A toothed belt pulls a sliding plate carrier, and this small part fastens the belt to the carrier's bracket. The belt is 6 mm wide with teeth at 2 mm pitch and a back 0.6 mm thick; its back lies against the bracket's flat face, which has M3 threads 6.75 and 14.75 mm above the belt's middle. The belt's other run passes 12 mm off that face, a fixed crossbar lies 5.25 mm below the belt's middle, and a stalled motor pulls with 40 N; it must not slip in an indoor machine that is built 300 times a year.

Friction alone could creep and shift the carrier's position, so the clamp grips the teeth. Five grooves at 2 mm pitch, each 1.3 mm wide and 0.75 mm deep, share 40 N at 8 N a tooth. They set the length at 10 mm.

Between the grooves the recess is 0.5 mm deep for a belt back of 0.6 mm. The lands therefore squeeze it by 0.1 mm and keep the teeth seated, while the rest of the clamp lies metal to metal on the bracket and the screws can be pulled tight.

I mill it from 6061 flat stock, belt side first. Both screws stand above the belt, since the crossbar leaves no room below; the lower edge ends 0.5 mm under the belt, 1.75 mm clear of the bar. At 4 mm thick, with 3 mm screw heads, it takes 7 of the 12 mm in front of the other run.

The model, in CadQuery:

```python
"""Belt clamp.

y points up and is 0 at the clamp's upper edge, 18.25 mm above the belt's middle; z is 0 on the bracket's face and points away from it.
"""

import cadquery as cq

RAIL_Z = 149.5
BELT_Z = 131.25
BELT_T = 0.6
BELT_W = 6
CLAMP_L = 10
CLAMP_T = 4
TOOTH_PITCH, TOOTH_W, TOOTH_H, BELT_SQUEEZE = 2, 1.3, 0.75, 0.1  # GT2; BELT_T is the belt's back
THREAD = {2.5: (0.45, 2.9), 3: (0.5, 3.4), 4: (0.7, 4.5)}
CLAMP_SCREWS = [(0, y) for y in (-11.5, -3.5)]

low, gap = BELT_Z - BELT_W / 2 - 0.5 - RAIL_Z, BELT_T - BELT_SQUEEZE

belt = cq.Workplane("XY", origin=(0, low, 0)).box(
    2 * CLAMP_L, BELT_W + 1.5, gap, centered=(True, False, False)
)

tooth_start, tooth_end = low - 1, low + BELT_W + 0.7
teeth = (
    cq.Workplane("XY", origin=(0, 0, gap))
    .pushPoints([(k * TOOTH_PITCH, (tooth_start + tooth_end) / 2) for k in range(-2, 3)])
    .slot2D(tooth_end - tooth_start + TOOTH_W, TOOTH_W, 90)
    .extrude(TOOTH_H)
)

result = (
    cq.Workplane("XY", origin=(0, low, 0))
    .box(CLAMP_L, -low, CLAMP_T, centered=(True, False, False))
    .edges("|Z")
    .edges(">Y")
    .fillet(1)
    .cut(belt)
    .cut(teeth)
    .faces(">Z")
    .workplane(origin=(0, 0, 0))
    .pushPoints(CLAMP_SCREWS)
    .hole(THREAD[3][1])
)
```
